One of these goes on each side of a transformer's upper yoke, 600 a year. It squeezes the yoke, presses the coils down and lifts the transformer.

Heights are from the yoke's middle, and depths go outward from the 2 mm liner on its side. The yoke is 500 mm long and 100 high.

- Four M12 cross rods, 5 kN each: 260 to either side, 22 above and below.
- Two upright M12 rods, 3 kN each on 28 mm disc springs: 100 to either side, 35 out.
- Coil blocks: their tops are level with the yoke's underside and reach 42 out.
- An insulating sleeve, 16 in diameter, crosses at the centre, 22 up. The M12 rod inside it adds 5 kN to the squeeze, through a 30 mm insulating washer on the clamp's face. As the coils settle, the clamp must be free to move 2 mm past it.
- On the front clamp, brackets for the terminal board, 30 wide, sit 282 to either side.

The hoist pulls straight up on four points. Two may take all 450 kg, 2,210 N each.

Squeezing the yoke and pressing the coils takes two faces at right angles, so the clamp is an angle of 5 mm S235, laser cut, bent and painted. The upright face is 100 mm high and covers the yoke's full side. The flange at its foot reaches out 55 mm, over the blocks and under the whole of the disc springs.

At 600 mm long it has room for the cross rods beyond the yoke's ends, and for the board's brackets. The cross rods and upright rods get 13.5 mm holes. The sleeve gets an upright slot, 16.5 x 20.5 mm. That leaves 2.25 mm above and below it, so the clamp can follow the coils down without hanging on the sleeve.

Two lifting lugs rise 45 mm above the top edge, 200 mm to either side. They are cut in one piece with the clamp, so no weld carries the lift. Each is 60 mm wide with a 24 mm hole: 2,210 / ((60 − 24) × 5) = 12 MPa.

CAD program (FreeCAD, mm):

```python
"""Upper clamp, lying on the face that meets the liner: Y is up, Z points outward, and the origin is level with the yoke's middle."""

import math

import FreeCAD as App
import Part
from FreeCAD import Vector

CLEAR = {3: 3.2, 4: 4.5, 5: 5.5, 6: 6.6, 8: 9, 10: 11, 12: 13.5}  # clearance holes
LEG = 100
CLAMP_L = 600
CLAMP_W = 55
CLAMP_T = 5
LUG_X = 200
CROSS_RODS, UPRIGHT_X, FLANGE_HOLE, TAKE_UP = (520, 44), 100, 35, 4
YOKE_ROD_Z = 22
SLEEVE_HOLE = 16.5


def bent(t, leg, width, length):
    """Angle of sheet of thickness t, bent with a middle radius of 1.5 * t, centred along X."""
    x, back = -length / 2, -leg / 2
    inner, outer = t, 2 * t
    y, z = back + outer, outer  # centre of the bend
    c = math.sqrt(0.5)
    points = [
        Vector(x, y, 0),
        Vector(x, leg / 2, 0),
        Vector(x, leg / 2, t),
        Vector(x, y, t),
        Vector(x, back + t, z),
        Vector(x, back + t, width),
        Vector(x, back, width),
        Vector(x, back, z),
    ]
    edges = [Part.makeLine(points[i], points[i + 1]) for i in (0, 1, 2)]
    edges.append(Part.Arc(points[3], Vector(x, y - inner * c, z - inner * c), points[4]).toShape())
    edges += [Part.makeLine(points[i], points[i + 1]) for i in (4, 5, 6)]
    edges.append(Part.Arc(points[7], Vector(x, y - outer * c, z - outer * c), points[0]).toShape())
    return Part.Face(Part.Wire(edges)).extrude(Vector(length, 0, 0))


def slot(x, y, length, width, height):
    """Upright slot shape, its overall length along Y, centred on (x, y)."""
    r = width / 2
    d = length / 2 - r
    a, b = Vector(x + r, y - d, 0), Vector(x + r, y + d, 0)
    e, f = Vector(x - r, y + d, 0), Vector(x - r, y - d, 0)
    wire = Part.Wire([
        Part.makeLine(a, b),
        Part.Arc(b, Vector(x, y + d + r, 0), e).toShape(),
        Part.makeLine(e, f),
        Part.Arc(f, Vector(x, y - d - r, 0), a).toShape(),
    ])
    return Part.Face(wire).extrude(Vector(0, 0, height))


clamp = bent(CLAMP_T, LEG, CLAMP_W, CLAMP_L)
lugs = [slot(x, LEG / 2, 90, 60, CLAMP_T) for x in (-LUG_X, LUG_X)]  # lifting lugs
clamp = clamp.multiFuse(lugs).removeSplitter()

holes = [Part.makeCylinder(12, CLAMP_T, Vector(x, LEG / 2 + 15, 0)) for x in (-LUG_X, LUG_X)]
for x in (-CROSS_RODS[0] / 2, CROSS_RODS[0] / 2):
    for y in (-CROSS_RODS[1] / 2, CROSS_RODS[1] / 2):
        holes.append(Part.makeCylinder(CLEAR[12] / 2, CLAMP_T, Vector(x, y, 0)))
# the slot lets the clamp settle on the coils
holes.append(slot(0, YOKE_ROD_Z, SLEEVE_HOLE + TAKE_UP, SLEEVE_HOLE, CLAMP_T))
for x in (-UPRIGHT_X, UPRIGHT_X):
    holes.append(
        Part.makeCylinder(CLEAR[12] / 2, CLAMP_T, Vector(x, -LEG / 2, FLANGE_HOLE), Vector(0, 1, 0))
    )

result = clamp.cut(holes)
Part.show(result)
```
